Datum: centre of the underside; x to the right, y to the rear, mm.
- Top panel of a living-room TV cabinet. Carries a set of up to 40 kg, normally centred.
- Lies on the 16 mm thick edges of three uprights, centred at x = -640, -124 and 640. The outer two run from y = -223 to 223, the middle one from -190 to 210.
- Cams in the uprights take bolts that screw into 5 mm holes: y = ±144 on the outer ones, -134 and 154 on the middle one.
- 8 x 30 dowels sit in 20 mm deep holes in the uprights: y = 0 and ±176; middle -102 and 122.
- A 3 mm back sheet, front face at y = 210, rises 5 above the underside between x = ±637.5.
- A drawer front lies 6 below, from x = -132 to 630. It must stay free.
- Wood strips 2 thick are glued round all edges later. Overhang past the uprights: 10 at most.

The panel has to stay off the drawer front for years, and its widest span is 748 between uprights. I use 16 mm MDF with 0.6 mm oak veneer on both faces, grain lengthwise, where it stiffens that span. With 40 kg in the middle of it, a simple beam sags 4.3 mm. A centred set on two wide feet puts half its weight on that span. On one central foot it puts all of it there, but only 116 from the middle upright. Either way the span sags 2.2 mm at most. A set left for good over the wide span could creep through the 6 mm gap, so it should stand centred.

The board is 1,296 x 446. Its strips bring it to 1,300 x 450, 2 mm past the uprights all round, so a small misalignment doesn't show as a step.

It is routed underside up, so all the holes and the groove come from one face. The back's groove is 3.4 wide and 6 deep and stops over the outer uprights, hidden from the ends. The six bolt holes and eight dowel holes are 12 deep, which leaves 4 mm under the show face. It is then lacquered.

The part in OpenSCAD (millimetres):

```openscad
// Top.

$fn = 96;

WIDTH = 1300;
DEPTH = 450;
BOARD = 16;
EDGING = 2;
OVERHANG = 2; // of the top, all round
BAY = 500; // clear width of the open bay
BACK_T = 3; // the back
BACK_INSET = 13; // its inner face from the rear edges
GROOVE = 6; // depth
GROOVE_PLAY = 0.4; // extra width
DIVIDER_D = 400; // set back from the front edge
DIVIDER_CAMS = [-144, 144];
DIVIDER_DOWELS = [-112, 112];
SIDE_CAMS = [-144, 144];
SIDE_DOWELS = [-176, 0, 176];
BOLT_PILOT = 5;
DOWEL_D = 8;
FACE_DEPTH = 12;
INNER_X = WIDTH / 2 - OVERHANG - BOARD;
CASE_D = DEPTH - 2 * OVERHANG;
BACK_Y = CASE_D / 2 - BACK_INSET;
BACK_SLOT = BACK_T + GROOVE_PLAY;
GROOVE_Y = BACK_Y + BACK_SLOT / 2;
DIVIDER_X = BAY + BOARD / 2 - INNER_X;
DIVIDER_Y = BACK_Y - DIVIDER_D / 2;
SIDE_X = INNER_X + BOARD / 2;
eps = 0.01;

// Places of the holes over the divider and both sides; the top lies face down, with its rear at -y.
function joint_holes(divider, side) = concat(
    [for (y = divider) [DIVIDER_X, y - DIVIDER_Y]],
    [for (x = [-SIDE_X, SIDE_X], y = side) [x, y]]
);

module holes(places, d, depth) {
    for (p = places)
        translate([p[0], p[1], -depth])
            cylinder(d = d, h = depth + eps);
}

module top() {
    difference() {
        // The board is cut square, and smaller by its edging.
        translate([0, 0, -BOARD / 2])
            cube([WIDTH - 2 * EDGING, DEPTH - 2 * EDGING, BOARD], center = true);

        translate([0, -GROOVE_Y, -GROOVE])
            linear_extrude(GROOVE + eps)
                hull()
                    for (x = [-1, 1] * (INNER_X + GROOVE))
                        translate([x, 0])
                            circle(d = BACK_SLOT);

        holes(joint_holes(DIVIDER_CAMS, SIDE_CAMS), BOLT_PILOT, FACE_DEPTH);
        holes(joint_holes(DIVIDER_DOWELS, SIDE_DOWELS), DOWEL_D, FACE_DEPTH);
    }
}

top();
```
